The terminal box on a vacuum pump needs a back and a floor that carry everything inside. Datum: centre line and lower edge, seen from the front; depth from the rear face.

- A sheet hood is welded round it: 136 wide and 263 high inside, top corners of 31 radius, open below. The lid closes at depth 34.
- M5 fixing posts behind, on the centre line at heights 59 and 221.
- Also on the centre line: thermal switches, 19.6 across corners, at 18.5 and 99.5, and a 14 earth post at 180.5. All must pass through freely.
- Terminal block: M4 screws 54 either side at 146.
- M5 earth stud 40 left at 228. M5 clip screw 52 right at 72.
- No loose nuts behind the block or clip: the rear is out of reach.
- 60 a year.

Back and floor are one L of S235, laser cut and bent once, so the open underside of the hood is closed without another piece. The outline follows the hood's inside: 136 wide, 263 high, with 31 corners. The floor comes forward 34 to the lid.

The rear cannot be reached, so the block's and clip's screws need threads in the plate itself. That sets 4 mm: an M4 thread then holds over its full diameter. Those holes are drawn at the threads' outer size, 4 and 5, but must be drilled 3.3 and 4.2 before tapping; cut as drawn, they would leave the screws nothing to hold. The holes for the two posts and the earth stud are 5.5.

Three 25 ports let the switches and earth post through, with 2.7 mm round the switches' corners. The lowest port's edge is 6 above the datum, and the bend reaches up to 8. Cut flat, it would be pulled out of shape, so it is cut in a jig after bending, where the threads are tapped too.

CAD program (build123d, mm):

```python
"""Box back."""

from build123d import *

SHELL_R = 325
CHANNEL_W = 10
COIL_OUT = SHELL_R + CHANNEL_W
COIL_Z, COIL_AT, PITCH = 277, -102, 40.5
BOX_X, BOX_DEEP, BOX_W, BOX_Z, BOX_H, BOX_R, BOX_T, BACK_T = 336, 51, 140, 432, 265, 33, 2, 4
STANDOFF_L = 18
BACK_X = COIL_OUT + STANDOFF_L
LID_X = BOX_X + BOX_DEEP
BOX_HOLE = 5.5
BACK_PORT = 25
BLOCK_H = 146
BLOCK_SCREWS = (-54, 54)
EARTH = (-40, 228)
BOX_CLIP = (52, 72)
LOW = (Align.CENTER, Align.CENTER, Align.MIN)
CUT = Mode.SUBTRACT


def radial(angle, r, z, side=0):
    """A place whose z points outward and whose x points down."""
    return Rot(Z=angle) * Pos(r, side, z) * Rot(Y=90)


def helix_z(along):
    return COIL_Z + PITCH * along / 360


STANDOFF_Z = [helix_z(360 * turn - COIL_AT) for turn in (5, 9, 6, 4)]  # box, box, upper circuit's switch, lower circuit's switch
EARTH_POST_Z = helix_z(360 * 8 - COIL_AT)
BACK_HOLES = [(0, z - BOX_Z) for z in STANDOFF_Z[:2]] + [EARTH]
BACK_PORTS = [(0, z - BOX_Z) for z in (EARTH_POST_Z, *STANDOFF_Z[2:])]


def rod(d, z0, z1, mode=Mode.ADD):
    with Locations((0, 0, z0)):
        Cylinder(d / 2, z1 - z0, align=LOW, mode=mode)


def arch(inset):
    with BuildSketch() as s:
        Rectangle(BOX_W - 2 * inset, BOX_H - inset, align=LOW[1:])
        fillet(s.vertices().group_by(Axis.Y)[-1], BOX_R - inset)
    return s.sketch


with BuildPart() as p:
    with BuildSketch(Plane.XZ):
        with BuildLine():
            FilletPolyline((BACK_T / 2, BOX_H), (BACK_T / 2, BACK_T / 2), (LID_X - BACK_X, BACK_T / 2), radius=1.5 * BACK_T)
        trace(line_width=BACK_T)
    extrude(amount=BOX_W, both=True)
    with BuildSketch(Plane.YZ):
        add(arch(BOX_T))
    extrude(amount=BOX_DEEP, mode=Mode.INTERSECT)
    for places, d in ((BACK_HOLES, BOX_HOLE), (BACK_PORTS, BACK_PORT)):
        with Locations(*[radial(0, 0, z, y) for y, z in places]):
            rod(d, 0, 2 * BACK_T, CUT)
    with Locations(*[radial(0, 0, BLOCK_H, y) for y in BLOCK_SCREWS]):
        rod(4, 0, BACK_T, CUT)
    with Locations(radial(0, 0, BOX_CLIP[1], BOX_CLIP[0])):
        rod(5, 0, BACK_T, CUT)

result = p.part
```
